Each of a drone's two battery packs slides outward from the middle of the body, and this part seats it and holds its socket. Take x outward from the drone's centre and z up from the frame plate on which the part lies. The pack is 200 × 91 × 64 mm, weighs 2.55 kg and starts at x = 24; its contacts are 17.5 mm above its underside. The socket's centre is at z = 19, its flange seats at x = 20 from the inboard side, its nose is 34 × 18 mm with corners rounded to 3 mm and must float 1.5 mm each way, and its two M3 screws are at y = ±23. Foam pads 4 mm thick lie along both sides of the pack and are to be squeezed by a quarter. The plate offers M3 holes at x = 36 and 186, y = ±58, and has a window under the pack from x = 52 to 200, 76 mm wide. A hard landing presses the pack down with about 1,050 N. The shop needs 200 a year.

The socket's centre is at 19 mm and the pack's contacts 17.5 mm above its underside, so the floor must be 1.5 mm thick. That suits one piece of 5052-H32 sheet, laser-cut and bent, with an inner radius of one thickness.

- The floor lies flat on the plate. The pack reaches past the plate's window on all four sides, so the landing load passes through the floor into the window's rim.
- The side walls are 22 mm high and 97 mm apart inside. That leaves 3 mm for each 4 mm pad.
- The end wall is 36 mm high. Its 37 × 21 mm window gives the socket's nose 1.5 mm of float all round.
- The side walls run only from x = 52 to 172, so they don't meet the end wall's bend. The four screw ears stand beyond their ends, at y = ±58, where the heads clear the pack.
- Two windows of 70 × 62 mm take about 35 g out of the floor.

The model, in CadQuery:

```python
"""Battery tray."""

import math

import cadquery as cq

CLEAR = {3: 3.4, 4: 4.5, 5: 5.5}
PLATE_X = 218
BOARD_SCREWS = [(x, y) for x in (-36, 36) for y in (-58, 58)]
TRAY_T, TRAY_W, TRAY_SIDE, TRAY_END, TRAY_END_W, TRAY_X = 1.5, 97, 22, 36, 76, 20
TRAY_WALL_XS, TRAY_EAR_XS, TRAY_EAR_Y, TRAY_EAR_R = (52, 172), (BOARD_SCREWS[3][0], 186), BOARD_SCREWS[3][1], 7
TRAY_WINDOWS, TRAY_WINDOW = (76, 160), (70, 62)
DOCK_Z = 19
DOCK_NOSE = (34, 18)
DOCK_SCREW_Y = 23
DOCK_FLOAT = 1.5
DOCK_WINDOW = tuple(size + 2 * DOCK_FLOAT for size in DOCK_NOSE)
TRAY_FLAT_Y, TRAY_FLAT_X = TRAY_W / 2 - TRAY_T, TRAY_X + 2 * TRAY_T  # where the bends begin


def tray_floor():
    sheet = cq.Workplane("XY", origin=(TRAY_FLAT_X, 0, 0)).box(
        PLATE_X - 1 - TRAY_FLAT_X, 2 * TRAY_FLAT_Y, TRAY_T, centered=(False, True, False)
    )
    ears = (
        cq.Workplane("XY")
        .pushPoints([(x, 0) for x in TRAY_EAR_XS])
        .slot2D(2 * TRAY_EAR_Y + 2 * TRAY_EAR_R, 2 * TRAY_EAR_R, 90)
        .extrude(TRAY_T)
    )
    holes = (
        cq.Workplane("XY")
        .pushPoints([(x, y) for x in TRAY_EAR_XS for y in (-TRAY_EAR_Y, TRAY_EAR_Y)])
        .circle(CLEAR[3] / 2)
        .extrude(TRAY_T)
    )
    windows = (
        cq.Workplane("XY")
        .pushPoints([(x, 0) for x in TRAY_WINDOWS])
        .rect(*TRAY_WINDOW)
        .extrude(TRAY_T)
        .edges("|Z")
        .fillet(8)
    )
    return sheet.union(ears).cut(holes).cut(windows)


def flange(origin, outward, length, height, t):
    """A flange bent up from the edge of a sheet that lies on z = 0, with an inner radius of one thickness."""
    out = cq.Vector(*outward)
    s = math.sqrt(0.5)
    return (
        cq.Workplane(cq.Plane(origin, out, out.cross(cq.Vector(0, 0, 1))))
        .moveTo(0, 0)
        .threePointArc((2 * t * s, 2 * t * (1 - s)), (2 * t, 2 * t))
        .lineTo(2 * t, height)
        .lineTo(t, height)
        .lineTo(t, 2 * t)
        .threePointArc((t * s, 2 * t - t * s), (0, t))
        .close()
        .extrude(length / 2, both=True)
    )


start, end = TRAY_WALL_XS
tray = tray_floor()
for side in (-1, 1):
    tray = tray.union(
        flange(((start + end) / 2, side * TRAY_FLAT_Y, 0), (0, side, 0), end - start, TRAY_SIDE, TRAY_T)
    )
tray = tray.union(flange((TRAY_FLAT_X, 0, 0), (-1, 0, 0), TRAY_END_W, TRAY_END, TRAY_T))

dock = cq.Workplane("YZ", origin=(TRAY_X, 0, DOCK_Z))
dock_window = dock.rect(*DOCK_WINDOW).extrude(TRAY_T).edges("|X").fillet(4)
dock_screws = dock.pushPoints([(-DOCK_SCREW_Y, 0), (DOCK_SCREW_Y, 0)]).circle(CLEAR[3] / 2).extrude(TRAY_T)

result = tray.cut(dock_window).cut(dock_screws)
```
